- Purpose: seal a gas port in the floor of a wafer pod. A nozzle presses on its underside, and nitrogen passes through at up to 10 mbar.
- Datum: port axis and the grommet's underside, z 0, up into the pod.
- Below: a rigid floor at z 0 with a 19.5 mm opening for the nozzle, in a cup 30.5 mm across.
- Around: a smooth socket from z 2 to 18, with a chamfered mouth, narrowing from 24.2 to 23.8 mm.
- Above: a filter disc, 23.4 x 0.5 mm, lies against the socket's end with its underside at z 17.5. It must be clamped outside 19 mm diameter.
- Inside: a rigid valve sleeve, 18 mm across, from z 3 to 17.5.
- It sees nitrogen, traces of acid gas, washing and 70 °C.
- Pulled out by hand for service, once the base plate with the floor and cup is unscrewed; without glue.
- Four per pod, 200,000 a year.

One rubber piece can seal the nozzle, the socket and the filter at once. FKM withstands acid traces and 70 °C, and it is compression moulded with the parting line clear of the sealing faces.

The body is a sleeve 22.6 mm across, which is loose in the socket. Only two ribs, 24.8 mm across at heights 6 and 12 mm, touch it. The socket alone would squeeze them by 0.35 to 0.42 mm a side. The valve sleeve stretches the bore and pushes them out by a further 0.1 mm or so, which makes about 0.5 mm a side. The space between them lets the rubber bulge. A full-length fit would be hard to push in and pull out.

The 17.6 mm bore stretches over the 18 mm valve sleeve and grips it. The top stands at 17.8 mm, so its lip is squeezed by 0.3 mm against the filter's rim. The floor is 3 mm thick with an 8 mm gas hole, and gives the nozzle a flat face. A foot 25.6 mm across rests in the cup.

The model, in FreeCAD:

```python
"""Grommet. A sleeve with room to bulge between two sealing ribs; its foot lies in the base's cup, and its lip presses the filter."""

import FreeCAD as App
import Part
from FreeCAD import Vector

PLAY = 0.2
SOCKET_Z = (4, 20)  # this and GROMMET_Z count from the base's underside, 2 below the grommet's
FILTER_T = 0.5
GROMMET_Z = 2
GROMMET_FLOOR = 3
CAGE_D = 18
FILTER_SQUEEZE = 0.3
GROMMET_D, GROMMET_RIB, GROMMET_RIB_Z = 22.6, 1.1, (6, 12)  # only the ribs touch the socket
CAGE_H = SOCKET_Z[1] - FILTER_T - GROMMET_Z - GROMMET_FLOOR

r, bore, top = GROMMET_D / 2, CAGE_D / 2 - PLAY, GROMMET_FLOOR + CAGE_H + FILTER_SQUEEZE
ribs = [p for z in GROMMET_RIB_Z for p in ((r, z - 1.5), (r + GROMMET_RIB, z - 0.2), (r + GROMMET_RIB, z + 0.2), (r, z + 1.5))]
points = [(4, 0), (r + 1.5, 0), (r + 1.5, 1.5), (r, 1.5), *ribs, (r, top - 1), (r - 0.5, top), (r - 1.5, top), (bore, top - 1), (bore, GROMMET_FLOOR), (4, GROMMET_FLOOR), (4, 0)]
profile = Part.Face(Part.makePolygon([Vector(x, 0, z) for x, z in points]))

result = profile.revolve(Vector(0, 0, 0), Vector(0, 0, 1), 360)
Part.show(result)
```
